Belt pulley for the wrist drive of a robot. It sits on the input of a reducer, under a closed cover.

Datum: the end face of the reducer's input, looking outward.
- The input is 34 mm across, with a central bore of 21 mm and six M3 threads on a 27.5 mm circle.
- The reducer's fixed housing begins 6 mm behind the datum and is 74 mm across.
- Belt: HTD 5M, 9 mm wide, its middle 6.5 mm in front of the datum. The motor's pulley has 28 teeth and flanges; the ratio must be 1 to 1.
- The cover's inside is 22.7 mm in front of the datum.
- Torque 0.64 N m rated, 1.8 N m peak, at up to 3,630 rpm.
- The belt must go on with both pulleys in place.
- Dry, clean air. 300 yearly.

A 1 to 1 ratio means 28 teeth, so the rim is 43.4 mm across. A catalogue pulley of that size has a hub for a shaft, not a socket for a 34 mm input, so this one is made.

It slips over the input with a socket 4 mm deep, which centres it and stays 2 mm off the fixed housing. Six M3 screws clamp it through a 12.5 mm web. Their heads lie on the front face, 3 mm inside the circle of the groove floors, so the belt passes over them.

The teeth are 12 mm long for the 9 mm belt, centred on its line. There are no flanges: the motor's pulley guides the belt, which can then slide on from the front. Behind the teeth the collar is only 38.5 mm across, below the groove floors, so the cutter can run out.

The belt pulls with 1.8 / 0.0223 = 80 N at peak, which 6061-T6 bears easily. The blank is turned, then the grooves are milled.

CAD program (build123d, mm):

```python
"""Belt pulley of the wrist drive, turned about y. The brief's datum, the end face of the reducer's input, lies at y = 84.5; outward is +y."""

import math
from collections import namedtuple
from itertools import groupby
from build123d import *

LEAD = 0.5  # lead-in chamfer of seats and spigots
SEAL_LEAD = 3.5
LEAD_SLOPE = math.tan(math.radians(30))


def spot(axis, u, v, h):
    """The point at (u, v) across an axis and h along it."""
    return Vector({"x": (h, u, v), "y": (u, h, v), "z": (u, v, h)}[axis])


def polar(radius, angle, about=(0, 0)):
    return about[0] + radius * math.cos(math.radians(angle)), about[1] + radius * math.sin(math.radians(angle))


def from_middle(at):
    return math.degrees(math.atan2(at[1], at[0]))


def circle_of(pcd, count, first=0, about=(0, 0)):
    return [polar(pcd / 2, first + 360 * k / count, about) for k in range(count)]


def rounded(points, place, closed=False):
    """Edges through points (a, b) or (a, b, corner radius), set in space by place(a, b)."""
    runs = []
    for k, p in enumerate(points):
        at = place(*p[:2])
        if len(p) < 3:
            runs.append([at])
            continue
        back, on = [(place(*points[j % len(points)][:2]) - at).normalized() for j in (k - 1, k + 1)]
        half = math.radians(back.get_angle(on)) / 2
        runs.append([at + back * (p[2] / math.tan(half)), at + (back + on).normalized() * (p[2] / math.sin(half) - p[2]), at + on * (p[2] / math.tan(half))])
    edges = []
    for k, run in enumerate(runs):
        if len(run) == 3:
            edges.append(Edge.make_three_point_arc(*run))
        if closed or k < len(runs) - 1:
            edges.append(Edge.make_line(run[-1], runs[(k + 1) % len(runs)][0]))
    return edges


def turned(profile, axis="z", about=(0, 0)):
    """A solid of revolution from a closed profile (radius, height, corner radius); its seam lies underneath or behind."""
    way = (-1, 0) if axis == "z" else (0, -1)
    wire = Wire(rounded(profile, lambda r, h: spot(axis, about[0] + way[0] * r, about[1] + way[1] * r, h), True))
    return Solid.revolve(Face(wire), 360, Axis(spot(axis, *about, 0), spot(axis, 0, 0, 1)))


def cone(d0, h0, d1, h1, axis="z", about=(0, 0)):
    return turned([(0, h0), (d0 / 2, h0), (d1 / 2, h1), (0, h1)], axis, about)


Bolts = namedtuple("Bolts", "way head joint spots size length")  # head: the level it bears on; joint: where its thread begins
Metric = namedtuple("Metric", "pitch clear head sink key")  # ISO 261 pitch, ISO 273 hole, ISO 4762 head, counterbore, key
M = {3: Metric(0.5, 3.4, 5.5, 6.5, 2.5), 4: Metric(0.7, 4.5, 7, 8, 3), 5: Metric(0.8, 5.5, 8.5, 10, 4), 6: Metric(1, 6.6, 10, 11, 5),
     8: Metric(1.25, 9, 13, 15, 6), 10: Metric(1.5, 11, 16, 18, 8), 12: Metric(1.75, 13.5, 18, 20, 10)}


def sign(way):
    return 1 if way[0] == "+" else -1


def place(way, level, about=(0, 0), turn=0):
    """A place on a face, with z looking out of it."""
    return Plane(spot(way[1], *about, level), spot(way[1], *polar(1, turn), 0), spot(way[1], 0, 0, sign(way))).location


def cut_at(way, level, spots, profile):
    """Takes a round form (radius, depth) out of the part being built, at each spot."""
    tool = turned([(0, -profile[0][1]), *[(r, -depth) for r, depth in profile if r], (0, -profile[-1][1])])
    add([tool.moved(place(way, level, p)) for p in spots], mode=Mode.SUBTRACT)


def grip(bolts):
    return abs(bolts.head - bolts.joint)


def drill(bolts, sunk=0):
    """Clearance holes, with a counterbore or spot face so deep."""
    size = M[bolts.size]
    cut_at(bolts.way, bolts.head, bolts.spots, ([(size.sink / 2, -sunk), (size.sink / 2, 0), (size.clear / 2, 0)] if sunk else [(size.clear / 2, -0.1)]) + [(size.clear / 2, grip(bolts) + 0.1)])


BODY_HALF = 36
Wave = namedtuple("Wave", "size ratio rated peak od flange pcd count screw body depth out length bore shaft out_d out_pcd out_count out_screw in_d in_pcd in_count in_screw grams")
J5_GEARING = Wave(20, 80, 34, 74, 95, 8, 84, 12, 3, 74, 25.5, 19, 51.5, 21, 26, 62, 46, 8, 4, 34, 27.5, 6, 3, 1330)
BELT_PITCH = 5
BELT_LAND = 0.57
GROOVE_DEPTH, GROOVE_R, GROOVE_TIP, GROOVE_FLARE = 2.16, 1.56, 0.48, 7  # the pulleys' 5M groove of JB/T 7512.2: its floor's and its tips' radius, and each flank's lean
Belt = namedtuple("Belt", "teeth small large span")
J5_BELT = Belt(104, 28, 28, 190)
SPIGOT = 4
J5_FACE = BODY_HALF - 2
WRIST_BELT_Y = 91
J5_INPUT = J5_FACE - 1 + J5_GEARING.length
J5_PULLEY_SCREWS = Bolts("+y", WRIST_BELT_Y + 6, J5_INPUT, circle_of(J5_GEARING.in_pcd, J5_GEARING.in_count), J5_GEARING.in_screw, 16)
Round = namedtuple("Round", "axis start outer inner grooves reliefs cones", defaults=((), (), ()))


def pulley_d(teeth):
    return round(teeth * BELT_PITCH / math.pi - 2 * BELT_LAND, 2)


TEETH_FACE = 12
J5_PULLEY = Round("y", J5_INPUT - SPIGOT, [(38.5, J5_PULLEY_SCREWS.head - TEETH_FACE), (pulley_d(J5_BELT.large), J5_PULLEY_SCREWS.head)], [(J5_GEARING.in_d, J5_INPUT), (J5_GEARING.bore, J5_PULLEY_SCREWS.head)])


def contour(piece, inside):
    """The outer or inner contour as (radius, level) from start to end, with a lead-in at each edge that stands out."""
    steps, way = (piece.inner, 1) if inside else (piece.outer, -1)
    out, level = [], piece.start
    for k, (d, end) in enumerate(steps):
        before, after = [not 0 <= j < len(steps) or (steps[j][0] - d) * way > 0 for j in (k - 1, k + 1)]
        lead = LEAD * (d > 8 or not inside)
        first, last = [(SEAL_LEAD * LEAD_SLOPE, SEAL_LEAD) if edge in piece.cones and not inside else (lead, lead) for edge in (level, end)]
        out += [(d / 2 + way * first[0], level), (d / 2, level + first[1])] if before and lead else [(d / 2, level)]
        out += [(d / 2, end - last[1]), (d / 2 + way * last[0], end)] if after and lead else [(d / 2, end)]
        level = end
    return [p for k, p in enumerate(out) if not k or math.dist(p, out[k - 1]) > 1e-6]


def blank(piece):
    """A turned piece before its holes, keyways and teeth."""
    with BuildPart() as part:
        add(turned([(0, piece.start), *contour(piece, False), (0, piece.outer[-1][1])], piece.axis))
        for hollow, run in groupby(contour(piece, True), lambda p: p[0] > 0):
            if hollow and (points := list(run)):
                add(turned([(0, points[0][1]), *points, (0, points[-1][1])], piece.axis), mode=Mode.SUBTRACT)
        for d, a, b in piece.grooves:
            add(turned([(d / 2, a), (d, a), (d, b), (d / 2, b)], piece.axis), mode=Mode.SUBTRACT)
        for d, a, b in piece.reliefs:
            add(cone(d, a, d, b, piece.axis), mode=Mode.SUBTRACT)
    return part.part


def groove_arcs(count):
    """The middles of the floor's round and of the upper tip's, for a groove that opens toward +x."""
    rim, flare = pulley_d(count) / 2, math.radians(GROOVE_FLARE)
    floor = (rim - GROOVE_DEPTH + GROOVE_R, 0)
    across = GROOVE_R + GROOVE_TIP - floor[0] * math.sin(flare)
    return floor, polar(rim - GROOVE_TIP, GROOVE_FLARE + math.degrees(math.asin(across / (rim - GROOVE_TIP))))


def belt_grooves(count, length, at):
    """HTD 5M grooves round a pulley, from the place at along its z."""
    floor, tip = groove_arcs(count)
    crest, side = from_middle(tip), 90 + GROOVE_FLARE
    upper = [polar(GROOVE_R, side, floor), *[polar(GROOVE_TIP, a, tip) for a in (side - 180, (side - 180 + crest) / 2, crest)], polar(GROOVE_TIP + 1, crest, tip)]
    lower = [(x, -y) for x, y in upper]
    with BuildSketch(mode=Mode.PRIVATE) as gap:
        with BuildLine():
            ThreePointArc(upper[0], polar(GROOVE_R, 180, floor), lower[0])
            for points in (upper, lower):
                Line(*points[:2])
                ThreePointArc(*points[1:4])
            Polyline(*upper[3:], *lower[:2:-1])
        make_face()
    groove = Solid.extrude(gap.face(), (0, 0, length))
    add([groove.moved(at * Rot(0, 0, 360 * k / count)) for k in range(count)], mode=Mode.SUBTRACT)


with BuildPart() as pulley:
    add(blank(J5_PULLEY))
    drill(J5_PULLEY_SCREWS)
    belt_grooves(J5_BELT.large, TEETH_FACE, place("-y", J5_PULLEY_SCREWS.head))

result = pulley.part
```
